- Holds a contact saddle to the steel end cap of an outdoor insulator.
- Datum: the cap's axis. The strap goes round the side away from the saddle, in a knurled waist 38 mm across and 30.4 mm long.
- The saddle is a channel, 26 mm wide inside. The underside of its web lies 32 mm from the axis.
- Two M8 coach bolts with 8 mm square necks pass through strap and saddle, 45 mm either side of the axis. Only the nuts can be reached with a spanner.
- Each bolt pulls with about 600 N. The strap must keep that pull up by springing, without closing on the saddle.
- Rain and salt fog.
- 100,000 a year, two on each product.

The strap has to grip a 38 mm waist and stay springy, so I bend one strip into an arch of 19 mm inside radius with two straight ears. The ears stop 13 mm short of the saddle's web, and the bolts always have travel left. The strip is 24 mm wide, which leaves 1 mm a side in the channel.

Each bolt acts 24.5 mm from the middle of the leg: 600 x 24.5 = 14.7 N·m. A 24 x 3 mm section in S355 starts to yield at 12.8 N·m and gives way fully at 19.2 N·m, so the skin takes a slight set and the ear holds. Soft sheet of 200 MPa would fold at 10.8 N·m.

At this volume it is cropped, formed and pierced in a press, then zinc plated. The bends have a 6 mm inside radius, twice the thickness. The 8.5 mm square holes hold the bolt necks while the nuts are turned.

The part in CadQuery (millimetres):

```python
"""U strap."""

import cadquery as cq

END_CAP_D = 40
CAP_WAIST = 38
COACH_Y = 45
U_T, U_W, U_L, U_EAR, U_SQUARE = 3, 24, 110, 16, 8.5


def hoop(bore_r, t, length, ear):
    """The section of a strap that arches over the origin, with its ears' undersides at the height ear."""
    outer_r = bore_r + t
    bend_y, bend_z = bore_r + 3 * t, ear + 3 * t
    return (
        cq.Workplane("YZ")
        .moveTo(-length / 2, ear)
        .lineTo(-bend_y, ear)
        .tangentArcPoint((-bore_r, bend_z), relative=False)
        .lineTo(-bore_r, 0)
        .tangentArcPoint((bore_r, 0), relative=False)
        .lineTo(bore_r, bend_z)
        .tangentArcPoint((bend_y, ear), relative=False)
        .lineTo(length / 2, ear)
        .lineTo(length / 2, ear + t)
        .lineTo(bend_y, ear + t)
        .tangentArcPoint((outer_r, bend_z), relative=False)
        .lineTo(outer_r, 0)
        .tangentArcPoint((-outer_r, 0), relative=False)
        .lineTo(-outer_r, bend_z)
        .tangentArcPoint((-bend_y, ear + t), relative=False)
        .lineTo(-length / 2, ear + t)
        .close()
    )


strap = hoop(CAP_WAIST / 2, U_T, U_L, -U_EAR - U_T).extrude(U_W / 2, both=True)

# for the square necks of DIN 603 M8 bolts
necks = (
    cq.Workplane("XY")
    .pushPoints([(0, -COACH_Y), (0, COACH_Y)])
    .box(U_SQUARE, U_SQUARE, END_CAP_D)
)

result = strap.cut(necks)
```
